- Closes one end of a mobile robot's cabinet and wraps round both its corners. It is the service door to the electronics, so one person must be able to take it off and refit it.
- Datum: the cabinet's middle, heights from the floor.
- Four spacers with M5 threads end 396 mm from the middle, at y = ±210 and heights 365 and 1,195.
- The floor plate below has its top at 310, is 577 mm wide, ends at 398 and has 45 mm corner radii. The wall should be flush with it.
- A cover sheet lies on top at 1,250.
- The posts' outer faces are at y = ±286 and reach to x = 350. The back wall ends at x = 339.5, the door hinges at 338.
- Beds and trolleys brush past.
- 40 a year.

To be flush with the floor plate, the wall has to follow its 45 mm corners. One sheet does that: 5052, 2 mm thick, laser-cut, its corners rolled to 43 mm inside, then powder-coated. Separate corner pieces would add two seams to clean.

The sheet's outer faces are at 398 mm and y = ±288.5, in line with the floor plate. Its two legs run back to x = 340, so they lap 10 mm over the posts, 0.5 mm clear of them, and end 0.5 mm from the back wall and 2 mm from the hinges. The legs need no screws there, because the rolled corners keep them in place.

Four M5 screws into the spacers hold it, so it comes off straight outward. It stands 0.5 mm above the floor plate and ends 0.5 mm under the cover sheet, at 1,249.5, so it does not scrape its paint at either when it is refitted. A wall up to 1,250 would have no gap under the cover sheet, and the powder coat would make it taller still. The 0.5 mm takes the coat, about 0.1 mm on an edge, and the 0.25 mm that the wall can shift on its screws.

The model, in CadQuery:

```python
"""End wall."""

import cadquery as cq

SIDES = (-1, 1)  # left (the door side, -y) and right; the front is at -x
CLEARANCE = {5: 5.5}
BASE = dict(height=300)
CABINET = dict(x=398, y=288.5, corner=45, skin=2, skin_from=340, floor=10, top=1250, screws=(210, 35))
PROFILE = dict(side=40)
FLOOR_TOP = BASE["height"] + CABINET["floor"]
RAIL_Z = (FLOOR_TOP + PROFILE["side"] / 2, CABINET["top"] - PROFILE["side"] / 2)

SKIN_SCREWS = [
    (s * CABINET["screws"][0], z)
    for s in SIDES
    for z in (RAIL_Z[0] + CABINET["screws"][1], RAIL_Z[1] - CABINET["screws"][1])
]


def rounded_block(x, y, radius, z0, z1):
    """A block from the front edge of the skin to x, with its two rear corners rounded."""
    return (
        cq.Workplane("XY", origin=(CABINET["skin_from"], 0, z0))
        .box(x - CABINET["skin_from"], 2 * y, z1 - z0, centered=(False, True, False))
        .edges("|Z and >X")
        .fillet(radius)
    )


# Clear of the floor plate and the cover sheet, so that the coated edges don't scrape
z0, z1 = FLOOR_TOP + 0.5, CABINET["top"] - 0.5
skin = CABINET["skin"]
outside = rounded_block(CABINET["x"], CABINET["y"], CABINET["corner"], z0, z1)
inside = rounded_block(CABINET["x"] - skin, CABINET["y"] - skin, CABINET["corner"] - skin, z0, z1)

# Clearance holes for the skin screws
screw_holes = (
    cq.Workplane("YZ", origin=(CABINET["x"] + skin, 0, 0))
    .pushPoints(SKIN_SCREWS)
    .circle(CLEARANCE[5] / 2)
    .extrude(-3 * skin)
)

result = outside.cut(inside).cut(screw_holes)
```
